- Joins one 26 AWG wire to one header pin in a small plug: 2.5 A at peak, 1.4 A rms for half a minute.
- Datum: floor and front wall of a moulded room, 1.0 mm wide, 2.05 mm high and 3.8 mm long, with floor corners of 0.35 mm radius. The contact enters from the open rear.
- Pin: tinned, 0.3 mm wide and 0.6 mm high, its middle 1.35 mm above the floor. It reaches 1.9 mm in from the front wall. Tin wants about 1 N from each side.
- Catch: a springy tongue 0.7 mm wide hangs 0.35 mm down from the roof. Its holding face is 1.2 mm from the front wall.
- Wire: strands 0.48 mm across, 0.85 mm over the insulation; it may pull with 1.7 N.
- Press dies cut no notch under 0.4 mm.
- 500,000 a year, in air up to 55 °C.

Current and spring force pull against each other here: bronze springs well but conducts poorly. I choose spring-temper copper-chromium-zirconium strip, 0.12 mm thick and tinned, stamped in a progressive die.

An open trough runs the full 3.7 mm. Its 0.216 mm² carries the peak at 11.6 A/mm². At the front its sides rise into two jaws, whose dimples stand 0.22 mm apart. The pin opens each by 0.04 mm, which gives about 1.2 N at 480 MPa, close to the 500 MPa yield. A pin and gap 0.015 mm slack together leave about 0.95 N, so this fit needs testing.

Ears on the first 1.0 mm stand 1.99 mm high with turned-in lips, and the catch drops 0.29 mm behind them. Behind the jaws, one barrel grips the strands and one the insulation. The notches between are 0.4 and 0.5 mm.

CAD program (OpenSCAD, mm):

```openscad
// Contact. Nose at y = 0, wire toward +y. Two jaws close to 0.22 at their dimples, held to 0.015 with the pin.

$fn = 96;
EPS = 0.01;

ROOM_L = 3.8;
LANCE_TIP = 2.6;
STRIP = 0.12;
BEND_R = 0.12;
PLAY = 0.1;
SEAM = 0.02;
// the trough that runs its whole length and carries the current: floor, sides, slope
FLAT = 0.22;
SIDE = 0.55;
OPEN_ANGLE = 77;
// how far the jaws lean in, and the lips that are turned in on their ears
LEAN = 6.5;
LIP_ANGLE = 60;
LIP = 0.12;
KNEE_ANGLE = 90 + LEAN - OPEN_ANGLE;
JAW_L = 1.45;
JAW_H = 0.8;
EAR_H = 0.95;
EAR_L = ROOM_L - LANCE_TIP - 2 * PLAY;
DIMPLE_D = 0.2;
DIMPLE_H = 0.17;
DIMPLE_AT = [0.7, 0.55];
// start, length, folds as [angle, straight], tuck
BARRELS = [
    [1.85, 0.85, [[OPEN_ANGLE, 0.22]], 0.2],
    [3.2, 0.5, [[OPEN_ANGLE, SIDE], [90 - OPEN_ANGLE, 0.55]], 0.3]
];

// The strip's outer side after the floor, as [x, z, way]. A fold with no angle is a curl.
function bent(folds, x = FLAT / 2, z = 0, way = 0) =
    len(folds) == 0 ? [] :
    let (
        curl = is_undef(folds[0][0]),
        angle = curl ? 270 - way : folds[0][0],
        straight = folds[0][1],
        // the curl ends beside the seam
        radius = curl ? (x - SEAM / 2) / (1 + sin(way)) : BEND_R + STRIP,
        cx = x - radius * sin(way),
        cz = z + radius * cos(way),
        steps = ceil($fn * angle / 360),
        arc = [
            for (i = [1:steps])
                let (a = way + angle * i / steps)
                [cx + radius * sin(a), cz - radius * cos(a), a]
        ],
        end = way + angle,
        tip_x = cx + radius * sin(end) + straight * cos(end),
        tip_z = cz - radius * cos(end) + straight * sin(end),
        rest = [for (i = [1:1:len(folds) - 1]) folds[i]]
    )
    concat(arc, [[tip_x, tip_z, end]], bent(rest, tip_x, tip_z, end));

// Half a section of the strip, from the floor's middle: each fold is a bend and a straight.
// With a tuck, a crimp's wing is rolled over into the wire.
function folded(folds, tuck = 0) =
    let (
        bends = tuck > 0 ? concat(folds, [[undef, tuck]]) : folds,
        outer = concat([[FLAT / 2, 0, 0]], bent(bends))
    )
    concat(
        [[0, 0]],
        [for (p = outer) [p[0], p[1]]],
        [
            for (i = [len(outer) - 1:-1:0])
                let (p = outer[i])
                [p[0] - STRIP * sin(p[2]), p[1] + STRIP * cos(p[2])]
        ],
        [[0, STRIP]]
    );

function area(section) =
    let (
        n = len(section),
        parts = [for (i = [0:n - 1]) cross(section[i], section[(i + 1) % n]) / 2]
    )
    parts * [for (part = parts) 1];

// How long a barrel's sloping side is before it is crimped.
function open_wing(folds, tuck) =
    SIDE + (area(folded(folds, tuck)) - area(folded([[OPEN_ANGLE, SIDE]]))) / STRIP;

crimped = true;

trough = [OPEN_ANGLE, SIDE];
// where each section ends, and its outline
sections = [
    [EAR_L, folded([trough, [KNEE_ANGLE, EAR_H], [LIP_ANGLE, LIP]])],
    [JAW_L, folded([trough, [KNEE_ANGLE, JAW_H]])],
    for (b = BARRELS) each [
        [b[0], folded([trough])],
        [b[0] + b[1], crimped ? folded(b[2], b[3]) : folded([[OPEN_ANGLE, open_wing(b[2], b[3])]])]
    ]
];

// the jaw's inner face, from its lower corner at the nose
knee = [
    FLAT / 2 + SIDE * cos(OPEN_ANGLE) + BEND_R * cos(LEAN),
    0,
    BEND_R + STRIP + SIDE * sin(OPEN_ANGLE) + BEND_R * sin(LEAN)
];

// The dimple's cone, with its wide end at this depth in the jaw and EPS more behind it.
module dimple(depth) {
    wide = DIMPLE_D / 2 + DIMPLE_H;
    translate(knee)
        rotate([0, -LEAN, 0])
            translate([depth, DIMPLE_AT[0], DIMPLE_AT[1]])
                rotate([0, -90, 0])
                    rotate_extrude()
                        polygon([
                            [0, -EPS],
                            [wide, -EPS],
                            [wide, 0],
                            [DIMPLE_D / 2, DIMPLE_H],
                            [0, DIMPLE_H]
                        ]);
}

module half_contact() {
    difference() {
        union() {
            for (i = [0:len(sections) - 1]) {
                y0 = i == 0 ? 0 : sections[i - 1][0];
                y1 = sections[i][0];
                translate([0, y1, 0])
                    rotate([90, 0, 0])
                        linear_extrude(height = y1 - y0)
                            polygon(sections[i][1]);
            }
            dimple(0);
        }
        dimple(STRIP);
    }
}

union() {
    half_contact();
    mirror([1, 0, 0]) half_contact();
}
```
